- Carries one loose belt pulley between two beams and turns with it.
- Heights are from the underside of the lower bearing.
- Bearings, 5 × 13 × 4 mm with inner rings 7.6 mm across: one at 0 to 4 mm, one at 34.5 to 38.5 mm.
- Pulley: 6 mm bore, from 7.6 to 28.4 mm, with an M3 set screw at 11 mm. The belt's middle is at 21.4 mm.
- Worst load: both belt runs pull the same way with 62 N each.
- The upper beam and its bearing are fitted last, from above, over the standing shaft.
- Eight a year, indoors and dry.

Two runs at 62 N put 124 N on the shaft, 19.4 mm from one bearing's middle and 15.1 mm from the other's. The moment is 124 × 19.4 × 15.1 / 34.5 = 1,050 N mm, which gives 50 MPa in the 5.98 mm body. Stainless 303 yields at about 240 MPa and turns well.

Only one bearing should fix the shaft's height. The lower journal is 5.005 mm and is pressed in. The upper one is 4.98 mm, so its bearing slides on last, and the body ends 0.3 mm below it so that the beams' spacing can vary. The belt always pulls from the same side, so a loose inner ring would creep round the turning journal and wear it: a drop of weak retaining compound, put on as the bearing goes in, holds it there.

A 7 mm shoulder from 4 to 7.6 mm sets the pulley's height and stays within the bearing's 7.6 mm inner ring. A flat 6 mm long takes the set screw, so that a burr can't jam the pulley. A centre hole in the top supports the thin bar while it is turned.

The model, in build123d:

```python
"""Pulley shaft. The lower bearing is pressed on and locates it; the upper one slides on."""

import math
from build123d import *

LEAD_IN = 0.3
JOURNAL_GRIP = 0.005
BEARINGS = {684: (4, 9, 4, 5.6), 695: (5, 13, 4, 7.6), 686: (6, 13, 5, 8.2)}  # bore, outside, width, inner ring
BOX_Z = 117
FLOOR_T, SEAT_T, ROOM_T, LID_T = 3, 5, 6, 6
ROOM_Z = FLOOR_T + SEAT_T
UPPER_SEAT_Z = ROOM_Z + ROOM_T
LID_Z = UPPER_SEAT_Z + SEAT_T
BOX_H = LID_Z + LID_T
FLAT_DEPTH = 0.5
FLAT_L = 6
SHAFT_PLAY = 0.02
GUIDE_H = 28
BRACKET_T = 4
BRACKET_Z = BOX_Z + BOX_H
BEAM_T = 8
BEAM_GAP = 24
LOWER_Z = BRACKET_Z + BRACKET_T + GUIDE_H
UPPER_Z = LOWER_Z + BEAM_T + BEAM_GAP
TOP_Z = UPPER_Z + BEAM_T
BEAM_LIP, UPPER_SEAT_DEPTH = 1, 4.5  # behind each lower bearing; the upper ones go in from above
HUB_L = 6.8
PULLEY_BORE = 6
PULLEY_Z = LOWER_Z + BEAM_T + 0.6
END_FLOAT, SHOULDER_D = 0.3, 7  # a pulley stands on its shaft's shoulder
CENTRE_DEPTH = 1.2  # centre hole in a shaft's end
CENTRE_R = CENTRE_DEPTH * math.tan(math.radians(30))
UP = (Align.CENTER, Align.CENTER, Align.MIN)
DOWN = (Align.CENTER, Align.CENTER, Align.MAX)


def radial(angle, r, z):
    """A place at radius r whose own z points outward."""
    return Rot(0, 0, angle) * Pos(r, 0, z) * Rot(0, 90, 0)


def rim_edges(part, level):
    """The round edges at the lowest (0) or highest (-1) level."""
    return part.edges().filter_by(GeomType.CIRCLE).group_by(Axis.Z)[level]


PULLEY_SHAFT_Z = LOWER_Z + BEAM_LIP
UPPER_BEARING_Z = TOP_Z - UPPER_SEAT_DEPTH
PULLEY_SHAFT_L = UPPER_BEARING_Z + BEARINGS[695][2] - PULLEY_SHAFT_Z
PULLEY_SEAT_Z = PULLEY_Z - PULLEY_SHAFT_Z
PULLEY_FLAT_Z = PULLEY_SEAT_Z + HUB_L / 2

bore, _, width, _ = BEARINGS[695]
with BuildPart() as shaft:
    Cylinder((bore - SHAFT_PLAY) / 2, PULLEY_SHAFT_L, align=UP)
    Cylinder((bore + JOURNAL_GRIP) / 2, width, align=UP)
    chamfer(rim_edges(shaft, 0) + rim_edges(shaft, -1), LEAD_IN)
    with Locations((0, 0, width)):
        Cylinder((PULLEY_BORE - SHAFT_PLAY) / 2, PULLEY_SHAFT_L - 2 * width - END_FLOAT, align=UP)
        Cylinder(SHOULDER_D / 2, PULLEY_SEAT_Z - width, align=UP)
    with Locations(radial(0, PULLEY_BORE / 2 - FLAT_DEPTH, PULLEY_FLAT_Z)):
        Box(FLAT_L, PULLEY_BORE, 1, align=UP, mode=Mode.SUBTRACT)
    with Locations((0, 0, PULLEY_SHAFT_L)):
        Cone(0, CENTRE_R, CENTRE_DEPTH, align=DOWN, mode=Mode.SUBTRACT)

result = shaft.part
```
